- Passes the push of a TIG torch's screwed back cap down to the collet that grips the electrode.
- Datum: the collet's upper face, 6.2 mm across; heights run up.
- Cap: its plastic end, with a 5 mm bore, arrives at height 31 when tight.
- Electrode: 3.2 mm, passes right through.
- Around it: a 9 mm bore to height 29, then an M10x1 thread.
- Argon enters that bore from the side through a 4 mm hole centred at height 25.5, and must flow down past the piece at 12 l/min.
- Push: about 500 N from a hand-tight cap. The cap turns while it pushes.
- 120 a year.

This is a 31 mm tube with a head. The 4 mm bore passes the electrode freely.

The shank is 6.4 mm across, which covers the collet's top and leaves a ring-shaped gap in the 9 mm bore: 0.785 x (81 - 41) = 31 mm², two and a half times the gas hole's area. The push gives 500 / 19.6 = 26 MPa in the wall.

The cap's end is plastic with a 5 mm hole. Against the bare shank only 12 mm² would touch, at 40 MPa, and the turning cap would wear. The top 3 mm therefore widens to 8.4 mm, which lowers the pressure to 14 MPa and still passes the thread. The head begins at height 28, just above the gas hole's edge at 27.5, so it does not choke the flow.

Brass cuts freely and slides well on the plastic. The bore is drilled first, and the tailstock then supports the thin shank in it.

CAD program (build123d, mm):

```python
"""Collet pusher. Z runs up; the collet's upper face, height 0 in the brief, is at Z = 110."""

from build123d import *

PUSHER_BORE = 4
STEM_LOW = 141
COLLET_TOP = 110


def corner(sketch, x, y):
    return sketch.vertices().sort_by_distance((x, y, 0))[0]


def outline(points, plane=Plane.XY):
    """A closed outline; a third number rounds that corner."""
    with BuildSketch(plane) as sketch:
        Polygon(*[p[:2] for p in points], align=None)
        for x, y, radius in [p for p in points if len(p) == 3]:
            fillet(corner(sketch, x, y), radius)
    return sketch.sketch


def turned(profile, mode=Mode.ADD):
    """Revolves a half section (radius, z) about Z."""
    revolve(outline(profile, Plane.XZ), Axis.Z, mode=mode)


with BuildPart() as pusher:
    turned([(PUSHER_BORE / 2, COLLET_TOP), (3.2, COLLET_TOP), (3.2, STEM_LOW - 3), (4.2, STEM_LOW - 3), (4.2, STEM_LOW), (PUSHER_BORE / 2, STEM_LOW)])

result = pusher.part
```
